On top of a water valve, a gland ring has to be pushed down on the stem's packing and followed up as the packing wears. Measure from the top end of the bonnet's neck. The neck carries a 7/8-20 external thread 7 mm long, then a relief 20.6 mm across; from 10 mm down it is a rough casting, 21 mm in diameter. The gland, 17.3 mm outside and 12.7 mm inside, stands 3.5 mm above the neck at first tightening. A 12.5 mm stem turns and slides through, and the handle's underside comes down to 14.6 mm. Water at 10 bar pushes up on the packing with about 120 N. An ordinary spanner must fit, in a damp box; 20,000 a year.

This is a cap that pulls down on the neck's thread and pushes on the gland. It is sawn from C360 brass hexagon bar, 28 mm across flats, so the spanner faces need no milling; then it is bored, threaded and chamfered.

At 14 mm high its top lies 6 mm above the neck, leaving 8.6 mm under the lowered handle. The ceiling is 2.5 mm thick, with a 12.8 mm hole that clears the stem and still covers most of the gland's end.

The thread is 8.85 mm long and takes in the neck's whole thread. Above it a run-out, 22.6 mm across and 2.65 mm long, lets the threading tool finish short of the ceiling.

At first tightening the lower end is 8 mm below the neck's top. The thread can therefore move down 2 mm before it reaches the cast surface, and that is the take-up for wear.

The part in OpenSCAD (millimetres):

```openscad
// Packing nut. z = 0 is its lower end, 8 mm below the neck's top at first tightening; z points up.

$fn = 96;

INCH = 25.4;
BREAK = 0.3;
CAP_D = 7 / 8 * INCH;
CAP_AF = 28;
CAP_H = 14;
CAP_FACE_D = 27;
CAP_CHAMFER = 30;
CAP_TOP = 2.5;
CAP_HOLE = 12.8;
CAP_RUNOUT_D = 22.6;
CAP_RUNOUT_L = 2.65;
eps = 0.01;

// The solid that an outline of [radius, z] sweeps about z.
module turned(corners) {
    rotate_extrude() polygon(corners);
}

// A hexagon with its corners turned off at both ends.
module hexagon(flats, height, face_d, angle) {
    reach = flats / sqrt(3) + 1;
    rise = (reach - face_d / 2) * tan(angle);
    intersection() {
        cylinder(h = height, r = flats / sqrt(3), $fn = 6);
        turned([[0, 0], [face_d / 2, 0], [reach, rise],
                [reach, height - rise], [face_d / 2, height], [0, height]]);
    }
}

r = CAP_D / 2;
ceiling = CAP_H - CAP_TOP;

// Thread, run-out and the hole for the stem
module bore() {
    turned([[0, -eps], [r + BREAK, -eps], [r + BREAK, 0], [r, BREAK],
            [r, ceiling - CAP_RUNOUT_L], [CAP_RUNOUT_D / 2, ceiling - CAP_RUNOUT_L],
            [CAP_RUNOUT_D / 2, ceiling], [CAP_HOLE / 2, ceiling],
            [CAP_HOLE / 2, CAP_H + eps], [0, CAP_H + eps]]);
}

difference() {
    hexagon(CAP_AF, CAP_H, CAP_FACE_D, CAP_CHAMFER);
    bore();
}
```
